Please design the side member that hangs a drone's battery tray from its frame, one per side. Measure forward and up from the rear edge of the tray's floor.

It lies flat on the outside of the tray's side wall, held by M3 bolts at 38 and 150 forward, both 33 up. It hangs on M3 screws at 96.4 forward, 49.3 up, and at 186.9 forward, 58.4 up. At 230.5 forward, 34 up, an M3 screw joins it to a 9 mm square cross bar that stops the battery sliding forward. The tray slopes 6° down toward the front against the frame. The frame's flat underside passes 4 mm above the rear hanging screw and 4.5 mm above the front one; a light touch there does no harm.

Tray, battery and rescue pack weigh 2.5 kg; allow 3 g. 120 a year.

All five screws lie in one plane, so the part can be a flat plate. Each side carries half of 2.5 kg at 3 g, or 37 N. If all of it hung on the rear bolt, 58 mm behind the nearer hanger, the moment would be 2,150 N mm. A strip 19 mm high and 2 mm thick has 120 mm³, so about 18 MPa. Phenolic laminate takes that, and we rout it from sheet.

The strip runs from 29 to 239 mm forward. Two tabs rise from it to the hanging screws. Their different heights set the 6° slope, so no wedge or bent bracket is needed. They widen toward the strip to spread the load, and 2.1 mm remains above each hole.

Because of the slope, one corner of the rear tab comes 4.06 mm above its screw and would just touch the frame. The 3.4 mm hole gives 0.2 mm of play, so it settles. The plate is flat, so the same part fits both sides.

The model, in build123d:

```python
"""Tray rail. Hangs on two screws under the frame, by tabs whose different heights give the tray its slope.

From the rear edge of the tray's floor, x runs rearward, so that places forward are negative, and y runs up.
"""

import math
from build123d import *

M2, M25, M3, M4 = 2, 2.5, 3, 4
CLEAR = {M2: 2.4, M25: 2.9, M3: 3.4, M4: 4.5}
CORNER_R = 2.2
ARM_Z = 235  # axes of the six arms
PLATE_T, PLATE_GAP = 2, 20
LOWER_TOP = ARM_Z - PLATE_GAP / 2
LOWER_Z = LOWER_TOP - PLATE_T
INNER_SPACER = (48, 36)
TRAY_X, TRAY_Z, TRAY_SLOPE = 240, 180, 6
RAIL_FRONT, RAIL_REAR, RAIL_LOW, RAIL_HIGH, RAIL_TAB = -239, -29, 25, 44, 3.8
RAIL_BOLTS = [(-38, 33), (-150, 33)]
BAR_W = 9
BAR_H = 9
CLEAT_W = 8
CLEAT_HOLE = 4
HANGER_X = 135
BATTERY, BATTERY_REAR = (212, 98, 46), -11  # 370 Wh a litre; it has 3 of room to swell
BUMPER_T = 3
STOP_BAR = (BATTERY_REAR - BATTERY[0] - BUMPER_T - BAR_W / 2, 34)


def polar(r, angle):
    return r * math.cos(math.radians(angle)), r * math.sin(math.radians(angle))


def on_tray(x, z):
    """A point of the aircraft's side view, along and above the sloping tray floor."""
    c, s = polar(1, TRAY_SLOPE)
    return (x - TRAY_X) * c + (z - TRAY_Z) * s, (z - TRAY_Z) * c - (x - TRAY_X) * s


BAR_Z = LOWER_Z - BAR_H / 2
CLEAT_Z = LOWER_Z - CLEAT_W / 2
RAIL_HANGERS = [on_tray(HANGER_X + CLEAT_HOLE, CLEAT_Z), on_tray(INNER_SPACER[0], BAR_Z)]


def rounded(corners, radius=None):
    """A polygon with a radius at each corner: (x, y, radius), or (x, y) and one radius for all."""
    with BuildSketch(mode=Mode.PRIVATE) as sketch:
        points = [c[:2] for c in corners]
        clockwise = sum(a[0] * b[1] - b[0] * a[1] for a, b in zip(points, points[1:] + points[:1])) < 0
        Polygon(*(points[::-1] if clockwise else points), align=None)
        for corner in corners:
            if r := corner[2] if len(corner) > 2 else radius:
                fillet(sketch.vertices().sort_by_distance((*corner[:2], 0))[0], r)
    return sketch.sketch


def discs(points, d):
    """Circles of one diameter, for a pattern of holes or bosses."""
    with BuildSketch(mode=Mode.PRIVATE) as sketch:
        with Locations(*points):
            Circle(d / 2)
    return sketch.sketch


round_end = (RAIL_HIGH - RAIL_LOW) / 2 - 1
tabs = [c for x, h in RAIL_HANGERS for c in ((x + 4 * RAIL_TAB, RAIL_HIGH, CORNER_R), (x + RAIL_TAB, h + RAIL_TAB, RAIL_TAB),
                                             (x - RAIL_TAB, h + RAIL_TAB, RAIL_TAB), (x - 4 * RAIL_TAB, RAIL_HIGH, CORNER_R))]
with BuildPart() as rail:
    with BuildSketch():
        add(rounded([(RAIL_FRONT, RAIL_LOW, round_end), (RAIL_REAR, RAIL_LOW, round_end), (RAIL_REAR, RAIL_HIGH, round_end), *tabs, (RAIL_FRONT, RAIL_HIGH, round_end)]))
        add(discs([*RAIL_BOLTS, *RAIL_HANGERS, STOP_BAR], CLEAR[M3]), mode=Mode.SUBTRACT)
    extrude(amount=PLATE_T)

result = rail.part
```
